Inside the robot's connection box, which only keeps drips off, a cast housing protects two circuit boards and a battery. It needs a lid that seals to IP67 and can be taken off to change the battery every few years.

Taking the middle of the housing as datum: the rim is 150 × 270 mm outside with 23 mm corners, and 15 mm wide. It has ten M5 threads. Eight are 69 mm either side of the long centre line, at 39 and 116 mm from the short one. The other two lie on the long centre line, 129 mm out. A solid rubber gasket, 1.5 mm thick, covers the rim and is to be squeezed to about 1.2 mm. The outer box's lid is 24 mm above the rim. We build 1,200 robots a year.

Solid rubber pushes back hard, so the lid's stiffness between its screws is the question. They are at most 78 mm apart along the sides. I take a 4 mm plate of aluminium 5052: it is eight times as stiff as one of 2 mm, and still a plain sheet part.

The outline follows the rim, 150 × 270 mm with 23 mm corners, so the gasket is covered to its edge. Ten 5.5 mm holes match the threads. With the gasket squeezed, the lid's top is 5.2 mm above the rim and the screws' heads reach about 10 mm, well below the box's lid.

A pressed or cast lid could have ribs, but would need a tool for 1,200 parts a year. This one is cut by laser and tumbled to break its edges. It lies inside a box, so the bare aluminium needs no paint.

The part in FreeCAD (millimetres):

```python
"""Housing lid. x and y count from the robot's axis 1, so the housing's middle lies at (-495, 8), its long side along y; z = 0 is the lid's underside, on the gasket."""

import FreeCAD as App
import Part
from FreeCAD import Vector

CLEAR = {3: 3.4, 4: 4.5, 5: 5.5, 6: 6.6, 8: 9, 10: 11, 12: 13.5, 16: 17.5, 20: 24}
COVER = 4
BAY = (-555, -435, -112, 128)
BAY_RIM = 15
BAY_SCREWS = [(x, y) for x in (BAY[0] - 9, BAY[1] + 9) for y in (-108, -31, 47, 124)] + [(-495, y) for y in (BAY[2] - 9, BAY[3] + 9)]


def oblong(u0, u1, v0, v1, r, thick):
    """A plate with rounded corners, its underside at z = 0."""
    plate = Part.makeBox(u1 - u0, v1 - v0, thick, Vector(u0, v0, 0))
    corners = [e for e in plate.Edges if e.BoundBox.ZLength > thick / 2]
    return plate.makeFillet(r, corners)


def bay_plate(grown, thick):
    return oblong(BAY[0] - grown, BAY[1] + grown, BAY[2] - grown, BAY[3] + grown, 8 + grown, thick)


thick = COVER
holes = [(*at, CLEAR[5]) for at in BAY_SCREWS]

sheet = bay_plate(BAY_RIM, thick)
sheet = sheet.cut([Part.makeCylinder(size / 2, thick + 2, Vector(x, y, -1)) for x, y, size in holes])

result = sheet
Part.show(result)
```
